- Forearm and fixed claw of a toy robot's left arm, posed by hand at the elbow.
- Datum: elbow axis along x, outer side +x; the claw points to −y.
- Upper arm: a tongue 4.0 mm thick with a nose of 3.2 mm radius about the axis, and a 3.06 mm eye. Below the tongue, the upper arm's body begins at y 0.5 and stops this part when straight. A flat on top of the tongue, tangent to the nose, stops it at 70°. On both sides of the tongue, sockets of 5.0 mm radius about the axis give this part room to turn.
- Travel: straight to 70° bent upward.
- Elbow pin: steel, 3 mm, from x −4.2 to 3.4, put in from the inner side and held by this part; its knurl, from x −3.9 to −2.3, bites into the inner cheek.
- Friction pad: rubber, 4.6 × 4.6 × 4 mm, to be pressed 0.6 mm by the nose.
- Loads: 10 N sideways at 30 mm from the axis, 67 N along the arm, 5 g in the claw.
- Claw tip no more than 40 mm from the axis.
- 100,000 a year.

The sideways push decides the elbow. It gives 300 N mm, which the pin passes to two cheeks about 6 mm apart: 50 N each. The outer cheek holds 1.2 mm of the pin, so its hole bears 50 / 3.7 = 14 MPa, which ABS takes.

The pin hole is 2.98 mm for a press fit and stops at x 3.4, so the outer side shows no pin. The fork leaves 0.06 mm beside the tongue at its root and opens by 2° a side, so the tongue does not pry its tips apart.

Behind the fork a pocket holds the rubber pad, its floor at y −7.2. The pad's free face would reach y −2.6 and the nose stands at −3.2, which gives the 0.6 mm squeeze.

Fork, pocket and a tapering hollow down to the wrist all open to the rear, so one core can form them and the arm has no thick lump. The claw, 35 mm from the axis, is drafted both ways from z 0.

The model, in FreeCAD:

```python
"""Left forearm."""

import math
import FreeCAD as App
import Part
from FreeCAD import Vector

DRAFT = 0.7
FOREARM_SLIM = 0.95
ELBOW_R = 4.8
ELBOW_TONGUE = 4
TONGUE_R = 3.2
ELBOW_PIN_L = 7.6
ELBOW_PIN_FROM = -4.2
ELBOW_TIGHT = 2.98
FORK_PLAY, FORK_FLARE = 0.06, 2  # the fork opens by this angle, so that the tongue does not prise its tips apart
FORK_WEB_END, FORK_FILLET = 0.5, 0.5  # a web closes the fork's underside up to this y
BRAKE_W, BRAKE_SQUEEZE = 4.6, 0.6  # a dry square of 60 Shore A rubber presses on the tongue's nose with 4.5 N and holds about 13 N mm
WRIST_AT, CUFF_AT, CUFF_R = 22.7, 16.5, 3.8
HAND = [(2.7, -22), (3, -28.6), (-0.3, -33.6), (-2.4, -34.4), (-2.8, -33.2), (0.2, -29.2), (-2.4, -27.4), (-2.4, -22)]
MIDDLE_FINGER = [(2.9, -28.4), (3.1, -29), (-0.1, -34.2), (-2.8, -35.3), (-3.2, -34), (0.6, -29.4)]
THUMB = [(-1.7, -24), (-1.7, -27), (-2.8, -28.4), (-3.1, -31.2), (-4.2, -31.4), (-4.4, -27.6)]
HAND_SIDE = [(-22, 2.7), (-26, 4), (-36, 3.6)]  # y, half height


def level(axis, at, u=0, v=0):
    """A point on the plane square to an axis: (y, z) on "X", (x, z) on "Y", (x, y) on "Z"."""
    return {"X": Vector(at, u, v), "Y": Vector(u, at, v), "Z": Vector(u, v, at)}[axis]


def outline(axis, at, corners, inset=0.0):
    """A wire through corners (u, v) or (u, v, radius), its sides moved inward by inset."""
    if sum(a[0] * b[1] - a[1] * b[0] for a, b in zip(corners, corners[1:] + corners[:1])) < 0:
        corners = corners[::-1]
    points, bends = [Vector(c[0], c[1], 0) for c in corners], []
    for k, corner in enumerate(corners):
        a = (points[k] - points[k - 1]).normalize()
        b = (points[(k + 1) % len(points)] - points[k]).normalize()
        tip = points[k] + Vector(0, 0, 1).cross(a + b) * (inset / (1 + a.dot(b)))
        radius = corner[2] if len(corner) > 2 else 0
        if radius:
            turn = a.getAngle(b)
            run = radius * math.tan(turn / 2)
            middle = tip + (b - a).normalize() * (radius / math.cos(turn / 2) - radius)
            bend = [tip - a * run, middle, tip + b * run]
        else:
            bend = [tip]
        bends.append([level(axis, at, p.x, p.y) for p in bend])
    edges = []
    for k, bend in enumerate(bends):
        if (bend[0] - bends[k - 1][-1]).Length > 0.001:
            edges.append(Part.makeLine(bends[k - 1][-1], bend[0]))
        if len(bend) == 3:
            edges.append(Part.Arc(*bend).toShape())
    return Part.Wire(edges)


def box(u0, u1, v0, v1, radius=0):
    return [(u0, v0, radius), (u1, v0, radius), (u1, v1, radius), (u0, v1, radius)]


def slope(angle):
    return math.tan(math.radians(angle))


def prism(axis, corners, start, end, draft=0.0):
    """An outline drawn along an axis; it narrows from start to end by the draft."""
    first = outline(axis, start, corners)
    if not draft:
        return Part.Face(first).extrude(level(axis, end) - level(axis, start))
    last = outline(axis, end, corners, abs(end - start) * slope(draft))
    return Part.makeLoft([first, last], True, True)


BRAKE_SEAT = BRAKE_SQUEEZE - TONGUE_R - BRAKE_W


def forearm_core():
    """The fork for the upper arm's tongue, the pocket for the friction pad, and the hollow beyond it."""
    root, floor, half = TONGUE_R + 0.02, TONGUE_R + 0.15, ELBOW_TONGUE / 2 + FORK_PLAY
    fork = prism("X", [(7, -8), (7, 8), (-root, 8), (-root, -floor, TONGUE_R), (FORK_WEB_END, -floor), (FORK_WEB_END, -8)], -5, 5)
    fork = fork.common(prism("Y", box(-half, half, -9, 9), -root, 8, -FORK_FLARE))
    edges = [e for e in fork.Edges if e.BoundBox.XLength < 1 and e.CenterOfMass.y < FORK_WEB_END - 0.1]
    fork = fork.makeFillet(FORK_FILLET, edges)
    pocket = prism("Y", box(-half + 0.03, half - 0.03, -BRAKE_W / 2 - 0.1, BRAKE_W / 2 + 0.1, 0.4), 0, BRAKE_SEAT)
    hollow = Part.makeLoft([
        outline("Y", BRAKE_SEAT, box(-1.5, 1.5, -1.2, 1.2, 0.9)),
        outline("Y", -WRIST_AT - 2.6, box(-1.15, 1.15, -1, 1, 0.7)),
    ], True, True)
    return fork.fuse(pocket).fuse(hollow)


def make_left_forearm():
    side_view = [(y, z) for y, z in HAND_SIDE] + [(y, -z) for y, z in HAND_SIDE[::-1]]
    ball = Part.Arc(Vector(0, ELBOW_R, 0), Vector(0, ELBOW_R * math.sqrt(0.5), ELBOW_R * math.sqrt(0.5)), Vector(0, 0, ELBOW_R))
    back = Part.BSplineCurve()
    back.interpolate(
        Points=[Vector(0, 0, ELBOW_R), Vector(0, -8, ELBOW_R - 0.25), Vector(0, -CUFF_AT, CUFF_R - 0.35)],
        InitialTangent=Vector(0, -1, 0),
        FinalTangent=Vector(0, -1, -0.12),
    )
    cuff = Part.makePolygon([Vector(0, y, z) for y, z in [
        (-CUFF_AT, CUFF_R - 0.35), (-CUFF_AT - 0.3, CUFF_R), (1.3 - WRIST_AT, CUFF_R), (0.8 - WRIST_AT, CUFF_R + 0.5),
        (-WRIST_AT, CUFF_R + 0.5), (-WRIST_AT, 0), (ELBOW_R, 0),
    ]])
    profile = Part.Face(Part.Wire([ball.toShape(), back.toShape()] + cuff.Edges))
    arm = profile.revolve(Vector(0, 0, 0), Vector(0, 1, 0), 360)
    slim = App.Matrix()
    slim.scale(Vector(FOREARM_SLIM, 1, 1))
    arm = arm.transformGeometry(slim)

    # the claw: three fingers and a thumb
    fingers = []
    for way in (1, -1):
        fingers.append(prism("Z", HAND, 0, way * 4.5, DRAFT))
        fingers.append(prism("Z", MIDDLE_FINGER, 0, way * 1.3, DRAFT))
        fingers.append(prism("Z", [(2, -23.4), (3.4, -24), (3.7, -27.8), (2, -28.4)], 0, way * 2.2, DRAFT))
    fingers.append(prism("Z", THUMB, 0, 4.5, DRAFT))
    claw = fingers[0].multiFuse(fingers[1:]).common(prism("X", side_view, -7, 7))

    arm = arm.fuse(claw).cut(forearm_core())
    pin = Part.makeCylinder(ELBOW_TIGHT / 2, ELBOW_PIN_FROM + ELBOW_PIN_L + 6, Vector(-6, 0, 0), Vector(1, 0, 0))
    return arm.cut(pin).removeSplitter()


result = make_left_forearm()
Part.show(result)
```
